Near a vehicle's end, a short piece of side skin carries a light strip. It fits a gap of 341 mm between its neighbours, above a skirt that ends 217 mm over the floor and beside top covers that are flush at 400 and stop 42 mm in from the skin's outer face. From the gap's middle, the frame, 3 mm behind that face, has M6 threads at ±142, at height 238 and again on top, 25 mm in; the strip's centre lies 15.5 mm towards the vehicle's end, which is on the left seen from outside, at height 346, its body behind the flange is 276 × 40 mm, and two M3 screws 286 mm apart hold it. The yearly need is 120.

The strip's flange covers its own opening, so the panel needs only a window and two threads. I cut the window 277 × 41 mm, half a millimetre larger all round than the lamp's body.

The sheet is 3 mm S235, laser-cut and folded back 40 mm at the top. Three millimetres give M3 six turns of thread, enough for a light plastic lamp, so no nuts are needed in the narrow space behind.

At 337 mm long and 219 to 400 high, the panel keeps 2 mm to its neighbours. The lamp's outer screw then sits 10 mm from the panel's end. The window leaves a narrow band of face above it, which the fold stiffens. Four holes of 6.6 mm, two in the face and two in the fold, fix the panel to the frame. It is powder coated.

CAD program (CadQuery, mm):

```python
"""Left lamp panel. x runs along the vehicle from the gap's middle, with the vehicle's end towards -x; y is the height above the floor; the outer face is z = 0, and z points outward."""

import cadquery as cq

TOP = 400
SKIN, BEND_R, SEAM = 3, 4, 2  # panel sheet, its inner bend radius, gap between panels
BAND_Z, BAND_FLANGE = 219, 40  # height of the lower edge, width of the top fold
SEAM_Y, SIDE_END = 752, 1090
SHORT_L = SIDE_END - SEAM_Y - SEAM / 2
SHORT_Y = SIDE_END - SHORT_L / 2
SHORT_SCREWS = (-142, 142)
BAND_ROW = 238
FLANGE_ROW = 25
GROOVE = (322, 370)
LAMP_Z = sum(GROOVE) / 2
LONG_LAMP = 300
SIDE_LAMP_Y = 937
LENS_H = 38
LAMP_NECK = 12
LAMP_SCREW_IN = 7
CLEAR = {3: 3.4, 4: 4.5, 5: 5.5, 6: 6.6, 8: 9, 10: 11, 12: 13.5, 16: 17.5, 20: 22}


def pair(pitch, centre=(0, 0)):
    return [(centre[0] + i * pitch / 2, centre[1]) for i in (-1, 1)]


def lamp_opening(length, centre):
    """The window and the two M3 holes of a light strip, as a cutter through the skin."""
    window = (
        cq.Workplane("XY")
        .center(*centre)
        .rect(length - 2 * LAMP_NECK + 1, LENS_H + 3)
        .extrude(-SKIN)
        .edges("|Z")
        .fillet(2)
    )
    screws = (
        cq.Workplane("XY")
        .pushPoints(pair(length - 2 * LAMP_SCREW_IN, centre))
        .circle(1.5)
        .extrude(-SKIN)
    )
    return window.add(screws).combine()


def flanged(length, low, top, flange, thickness=SKIN):
    """A panel with its top edge folded back."""
    bend = BEND_R + thickness
    return (
        cq.Workplane("YZ")
        .moveTo(low, 0)
        .lineTo(top - bend, 0)
        .tangentArcPoint((top, -bend), relative=False)
        .lineTo(top, -flange)
        .lineTo(top - thickness, -flange)
        .lineTo(top - thickness, -bend)
        .tangentArcPoint((top - bend, -thickness), relative=False)
        .lineTo(low, -thickness)
        .close()
        .extrude(length / 2, both=True)
    )


def band_panel(length, screws, lamp):
    front_holes = (
        cq.Workplane("XY")
        .pushPoints([(u, BAND_ROW) for u in screws])
        .circle(CLEAR[6] / 2)
        .extrude(-SKIN)
    )
    flange_holes = (
        cq.Workplane("XZ", origin=(0, TOP, 0))
        .pushPoints([(u, -FLANGE_ROW) for u in screws])
        .circle(CLEAR[6] / 2)
        .extrude(SKIN)
    )
    return (
        flanged(length, BAND_Z, TOP, BAND_FLANGE)
        .cut(front_holes)
        .cut(flange_holes)
        .cut(lamp_opening(LONG_LAMP, (lamp, LAMP_Z)))
    )


result = band_panel(SHORT_L, SHORT_SCREWS, SHORT_Y - SIDE_LAMP_Y)
```
